This is the main deck of a camera quadcopter: four arms are clamped under it and the electronics stand on it. Datum is the aircraft's centre, x across, y to the rear, in mm.

- Arms, from below: 2.5 mm locating pins at (±4.7, ±27.8) and (±15.9, ±35.4). M3 screws at (±10.5, ±31.8) and (±21.3, ±39.0). The front inner pair runs on into posts. The other six must find a thread here, as no spanner reaches them.
- Posts, M3: also (±10.5, 44), (±16.3, -89), (±10, 104).
- Flight boards: M3 on a 30.5 mm square at the centre. Transmitter: M2 on a 20 mm square round (0, -57).
- Camera mount and tail mount, screws from below: (±16.3, -81) and (0, 102).
- Cable tie: (±5.4, 41.5).

Each arm carries 30 N upward, 177 mm outside its outer screw. The motors should stay within 0.5 mm of their places. We need 20,000 a year.

The arms decide this plate. Levering about its outer screw, each one pulls on the inner screw with 30 x 177 / 13 = 408 N. I use 3 mm aluminium 7075-T6, stamped and anodised. The twelve holes under 3 mm, for the pins and the transmitter, are drilled, as punches thinner than the plate would soon break in this alloy.

The eight pin holes are reamed to 2.48 mm after stamping, so that 2.5 mm dowels press in and stay. With 0.03 mm of play in the arm over 13.5 mm between pins, a motor can move about 0.4 mm. Screws in clearance holes would allow several times that.

Six 4.2 mm holes take press nuts from above, so the pull of the screws seats them. The nuts must be the hardened stainless kind made for stainless sheet: this alloy has about 87 HRB, and common steel press nuts bite only up to about 80, so they could spin as the screws are tightened. The other screws pass through plain clearance holes.

The outline follows the load: 58 mm wide over the arm roots, 34 mm along the tail and 44 mm at the nose, over a length of 203.5 mm. Three windows between the hole groups save about 11 g.

CAD program (build123d, mm):

```python
"""Middle plate."""

from math import cos, radians, sin
from build123d import *

CORNERS = [(-1, -1), (1, -1), (1, 1), (-1, 1)]  # front left, front right, rear right, rear left
PLATE_T = 3
M2_CLEAR = 2.4
M3_CLEAR = 3.2
PRESS_NUT_HOLE = 4.2
MOTOR_X, MOTOR_Y, SWEEP = 168, 138, 34
ROOT_SCREWS = (-190, -177)
ROOT_DOWELS = (-197, -183.5)
DOWEL_TIGHT = 2.48
WAIST = [(17, -56, 8), (30.5, -36, 5), (21.5, -27, 8), (21.5, 27, 8), (30.5, 36, 5), (17, 56, 8)]
MIDDLE_OUTLINE = [(22, -94.5, 4), (22, -76, 4), (17, -70, 4), *WAIST, (17, 98, 8), (14.5, 109, 4)]
NOSE_POST, TRAY_POST_Y, TAIL_POST = (16.3, -89), 44, (10, 104)
FORK_SCREW = (NOSE_POST[0], -81)
TAIL_SCREW = (0, 102)
STACK_PITCH, VTX_PITCH, VTX_Y = 30.5, 20, -57  # standard 30.5 and 20 mm board patterns
MIDDLE_WINDOWS = [(0, 0, 20, 28), (0, 65, 22, 24), (0, -82, 18, 13)]
RELIEF_X = 5.4
RELIEF_Y = 41.5


def arm_xy(s, t=0):
    """A place on the rear right arm, in plan."""
    return MOTOR_X + s * cos(radians(SWEEP)) + t * sin(radians(SWEEP)), MOTOR_Y + s * sin(radians(SWEEP)) - t * cos(radians(SWEEP))


def fourfold(x, y):
    return [(sx * x, sy * y) for sx, sy in CORNERS]


def pair(x, y):
    return [(-x, y), (x, y)]


def outline(corners):
    """A face from corners (x, y, radius)."""
    with BuildSketch(mode=Mode.PRIVATE) as sketch:
        with BuildLine():
            FilletPolyline([c[:2] for c in corners], radius=[c[2] for c in corners], close=True)
        make_face()
    face = sketch.sketch.face()
    return face if face.normal_at().Z > 0 else -face


def symmetric(half):
    """A face from the corners of its right half."""
    return outline([*(c for c in half if c[0] or c[2]), *((-x, y, r) for x, y, r in reversed(half) if x)])


INNER_SCREWS, OUTER_SCREWS = (fourfold(*arm_xy(s)) for s in ROOT_SCREWS)
TRAY_POSTS = [*INNER_SCREWS[:2], *pair(INNER_SCREWS[1][0], TRAY_POST_Y)]
END_POSTS = [*pair(*NOSE_POST), *pair(*TAIL_POST)]
POSTS = [*TRAY_POSTS, *END_POSTS]
PLATE_NUTS = [*INNER_SCREWS[2:], *OUTER_SCREWS]
DOWELS = [place for s in ROOT_DOWELS for place in fourfold(*arm_xy(s))]
FOOT_SCREWS = [*pair(*FORK_SCREW), TAIL_SCREW]
STACK_SCREWS = fourfold(STACK_PITCH / 2, STACK_PITCH / 2)
VTX_HOLES = fourfold(VTX_PITCH / 2, VTX_PITCH / 2)

with BuildPart() as plate:
    with BuildSketch():
        add(symmetric(MIDDLE_OUTLINE))
        for x, y, w, h in MIDDLE_WINDOWS:
            with Locations((x, y)):
                RectangleRounded(w, h, 3, mode=Mode.SUBTRACT)
    extrude(amount=PLATE_T)
    with Locations(*POSTS, *STACK_SCREWS, *FOOT_SCREWS, *pair(RELIEF_X, RELIEF_Y)):
        Hole(M3_CLEAR / 2)
    with Locations(*PLATE_NUTS):
        Hole(PRESS_NUT_HOLE / 2)
    with Locations(*DOWELS):
        Hole(DOWEL_TIGHT / 2)
    with Locations(*[(x, VTX_Y + y) for x, y in VTX_HOLES]):
        Hole(M2_CLEAR / 2)

result = plate.part
```
